The battery bay in the front of a toy fire hydrant, a 45 mm barrel, needs a cover that also carries the hydrant's dummy hose outlet. An upright rib, 3.8 mm wide and 1 mm proud, runs up the middle of the barrel's front and must carry on across the cover, down to its screw. Measured from the barrel's axis and the table, the seat lies 16.5 mm forward. The opening is 26.8 mm wide, from 35.3 to 89.7 mm high, with a 10 mm wide tail down to 21 mm. The case offers a boss for a 2.3 mm self-tapping screw at 29.3 mm, and two 5 mm wide windows above the opening, 8 mm either side, reaching 1.4 mm forward of the seat. Two AAA cells, up to 10.5 mm across, stand 6 mm either side with axes 10.3 mm forward; a wall between their upper terminals stops 0.2 mm short of the seat. Nothing may stand more than 42 mm forward. Only a tool may open it, its screw must stay with it, and the bay must be vented, yet no pin may bridge the terminals. 100,000 a year.

The cover is a visible toy part that gets dropped, so I mould it in ABS with 1.5 mm walls. Above the tail it is 26.4 x 54 mm, which leaves 0.2 mm a side at the seat. Two tabs, 4 mm wide and 1.2 mm thick, reach 1.8 mm past its top edge into the windows, so one screw in the tail is enough.

That screw passes a 2 mm hole. Its 2.3 mm thread is driven through once, and a 1.8 mm waist then turns freely, so it can't fall out. Four ribs stop 0.2 mm short of the largest cell and keep both from jumping out of their contacts.

Four slots, 4.4 x 2.2 mm, vent the bay. Between the upper pair a thin rib reaches the seat plane, 0.2 mm from the wall between the terminals, which blocks a pin pushed in sideways. The dummy outlet is hollow from behind, so it has no thick section to sink, and all its steps taper forward out of the mould.

CAD program (build123d, mm):

```python
"""Battery cover."""

import functools
import math
from build123d import *

WALL = 1.5
DRAFT = 0.6  # degrees, on ribs, posts and bores
SHOW_DRAFT = 1  # degrees, on faces that show
SIDES = (1, -1)
BARREL_R = 22.5
BASE_H = 14.5
COVE_R = 5
COLLAR_Z = (96.5, 97, 107.5, 108.3)
BEAD_W, BEAD_H = 3.8, 1  # the four upright ribs of the barrel
WELL_D = 5
COVER_W, COVER_Z, COVER_CORNER, COVER_SEAT = 26.4, (35.5, 89.5), 2, -16.5
EAR_W = 9.6
EAR_Z = 28.3
COVER_SCREW_Z = 29.3
COVER_SCREW_SEAT = -18.6
KEEPER_D = 2
VENT_X, VENT_Z, VENT_L, VENT_W = 6.3, (39.3, 86), 4.4, 2.2
COVER_RIB_Z, COVER_RIB_W = (43.5, 80.5), 6
TAB_X, TAB_W, TAB_L, TAB_T = 8, 4, 1.8, 1.2
PORT_Z, PORT_R, PORT_Y = 57.7, 11.3, -30.4  # the false outlet
PORT_STEPS = ((7.5, -32), (4.5, -33.3))
PORT_NUT_R, PORT_NUT_Y = 3.2, -35
PORT_BAND_R, PORT_BAND_Y, PORT_LUGS, PORT_LUG_W, PORT_LUG_Y = 12.3, -25.5, 6, 2.4, -28.8
CELL_D = 10.3
CELL_X = 6
CELL_Y = -10.3
BAY_Z = (37.5, 87.5)
DIVIDER_T = 0.95
BARRIER_L = 10  # between the terminals the divider rises to meet a rib of the cover, so that no pin through a vent can bridge them
ON_BASE = (Align.CENTER, Align.CENTER, Align.MIN)


def level(y):
    """A sketch plane at y, with the product's x and z."""
    return Plane.XZ.offset(-y)


def rising(x, z, root, top):
    return Plane(origin=(x, root, z), x_dir=(1, 0, 0), z_dir=(0, math.copysign(1, top - root), 0))


def post(x, z, d, root, top, draft=DRAFT, mode=Mode.ADD):
    """A round post, or a cored hole: d across at its top, and wider toward its root."""
    high = abs(top - root)
    with Locations(rising(x, z, root, top)):
        if draft:
            Cone(d / 2 + high * math.tan(math.radians(draft)), d / 2, high, align=ON_BASE, mode=mode)
        else:
            Cylinder(d / 2, high, align=ON_BASE, mode=mode)


def rib(x, z, w, h, root, top, r=0, draft=DRAFT, mode=Mode.ADD):
    """A rib, or a pocket: w (along x) by h (along z) at its top, and wider toward its root."""
    high = abs(top - root)
    grow = high * math.tan(math.radians(draft))
    with BuildSketch(rising(x, z, root, top), mode=Mode.PRIVATE) as foot:
        if r:
            RectangleRounded(w + 2 * grow, h + 2 * grow, r + grow)
        else:
            Rectangle(w + 2 * grow, h + 2 * grow)
    extrude(foot.sketch, amount=high, taper=draft, mode=mode)


def mid(pair):
    return sum(pair) / 2


def span(pair):
    return abs(pair[1] - pair[0])


def bead(angles):
    """Upright ribs between the base and the collar."""
    with BuildSketch(Plane.XY.offset(COVE_R + BASE_H), mode=Mode.PRIVATE) as section:
        for angle in angles:
            with Locations(Rot(0, 0, angle)):
                with Locations((0, BARREL_R + BEAD_H - 1)):
                    Trapezoid(BEAD_W + 0.4, 2, 80)
        fillet(section.vertices().filter_by(lambda v: math.hypot(v.X, v.Y) > BARREL_R), 0.4)
    extrude(section.sketch, amount=COLLAR_Z[1] + 0.5 - COVE_R - BASE_H)


def cover_outline(y, grow, relief=0):
    """The battery cover's outline with its ear, larger by grow, in a plane at y."""
    with BuildSketch(level(y), mode=Mode.PRIVATE) as outline:
        with Locations((0, mid(COVER_Z))):
            RectangleRounded(COVER_W + 2 * grow, span(COVER_Z) + 2 * grow, max(COVER_CORNER + grow, 0.5))
        with Locations((0, EAR_Z - relief)):
            Circle(EAR_W / 2 + grow)
            Rectangle(EAR_W + 2 * grow, 14, align=(Align.CENTER, Align.MIN))
        fillet(outline.vertices().filter_by(lambda v: abs(abs(v.X) - EAR_W / 2 - grow) < 0.01 and v.Y > EAR_Z + 1), max(COVER_CORNER - grow, 0.5))
    return outline.sketch


def cover_room(t, mode):
    """The hollow behind the battery cover and its false outlet, t under their skin."""
    with BuildPart() as room:
        rib(0, mid(COVER_Z), COVER_W - 2 * t - 0.2, span(COVER_Z) - 2 * t - 0.2, COVER_SEAT + 1, -BARREL_R, r=COVER_CORNER - t)
        with Locations((0, 0, mid(COVER_Z))):
            Cylinder(BARREL_R - t, 80, mode=Mode.INTERSECT)
        rib(0, COVER_Z[0] + 0.5, EAR_W - 2 * t - 0.4, 8 - 2 * t, COVER_SEAT + 1, -BARREL_R + t + 0.3)
        post(0, PORT_Z, 2 * (PORT_R - t), COVER_SEAT + 1, PORT_Y + t, draft=2)
        post(0, PORT_Z, 2 * (PORT_BAND_R - t), COVER_SEAT + 1, PORT_BAND_Y + t, draft=SHOW_DRAFT)
        for r, y in (*PORT_STEPS, (PORT_NUT_R - 0.3, PORT_NUT_Y)):
            post(0, PORT_Z, 2 * (r - t), PORT_Y + 3, y + t, draft=2)
    add(room.part, mode=mode)


@functools.cache
def make_battery_cover():
    with BuildPart() as band:  # the foot of the false outlet, and the lugs that stand on it
        with BuildSketch(level(PORT_BAND_Y)):
            with Locations((0, PORT_Z)):
                with PolarLocations(PORT_BAND_R - 1.1, PORT_LUGS):
                    Rectangle(2, PORT_LUG_W)
        extrude(amount=PORT_BAND_Y - PORT_LUG_Y, taper=SHOW_DRAFT)
        post(0, PORT_Z, 2 * PORT_BAND_R, COVER_SEAT, PORT_BAND_Y, draft=SHOW_DRAFT)
    with BuildPart() as cover:
        with Locations((0, 0, COVE_R + BASE_H)):
            Cylinder(BARREL_R, 80, align=ON_BASE)
        bead((180,))
        extrude(cover_outline(COVER_SEAT, 0), amount=8, taper=DRAFT, mode=Mode.INTERSECT)
        rib(0, EAR_Z - 5, 12, 2 * (COVER_SCREW_Z - EAR_Z + 5), -26, -BARREL_R, draft=0, mode=Mode.SUBTRACT)
        post(0, PORT_Z, 2 * PORT_R, COVER_SEAT, PORT_Y, draft=2)
        fillet(cover.faces().sort_by(Axis.Y)[0].edges(), 0.6)
        add(band.part)
        for r, y in PORT_STEPS:
            post(0, PORT_Z, 2 * r, PORT_Y + 1, y, draft=2)
            fillet(cover.faces().sort_by(Axis.Y)[0].edges(), 0.4)
        with BuildSketch(level(PORT_STEPS[-1][1])):
            with Locations((0, PORT_Z)):
                RegularPolygon(PORT_NUT_R, 6)
        extrude(amount=PORT_STEPS[-1][1] - PORT_NUT_Y, taper=2)
        cover_room(WALL, Mode.SUBTRACT)
        with BuildPart():  # ribs that hold the cells down, and one that parts the terminals
            for s in SIDES:
                for z in COVER_RIB_Z:
                    rib(s * CELL_X, z, COVER_RIB_W, 1, -BARREL_R, CELL_Y - CELL_D / 2 - 0.3)
            rib(0, BAY_Z[1] + 0.5 - BARRIER_L / 2, DIVIDER_T, BARRIER_L + 1, -BARREL_R, COVER_SEAT)
            with Locations((0, 0, mid(COVER_Z))):
                Cylinder(BARREL_R - WALL / 2, 80, mode=Mode.INTERSECT)
        for s in SIDES:
            rib(s * TAB_X, COVER_Z[1] + TAB_L / 2 - 0.5, TAB_W, TAB_L + 1, COVER_SEAT, COVER_SEAT - TAB_T)
        with BuildSketch(level(COVER_SEAT)):
            with Locations([(s * VENT_X, z) for s in SIDES for z in VENT_Z]):
                SlotOverall(VENT_L, VENT_W)
        extrude(amount=10, mode=Mode.SUBTRACT)
        post(0, COVER_SCREW_Z, WELL_D, -26, COVER_SCREW_SEAT, mode=Mode.SUBTRACT)
        post(0, COVER_SCREW_Z, KEEPER_D, COVER_SEAT + 1, -26, draft=0, mode=Mode.SUBTRACT)
    return cover.part


result = make_battery_cover()
```
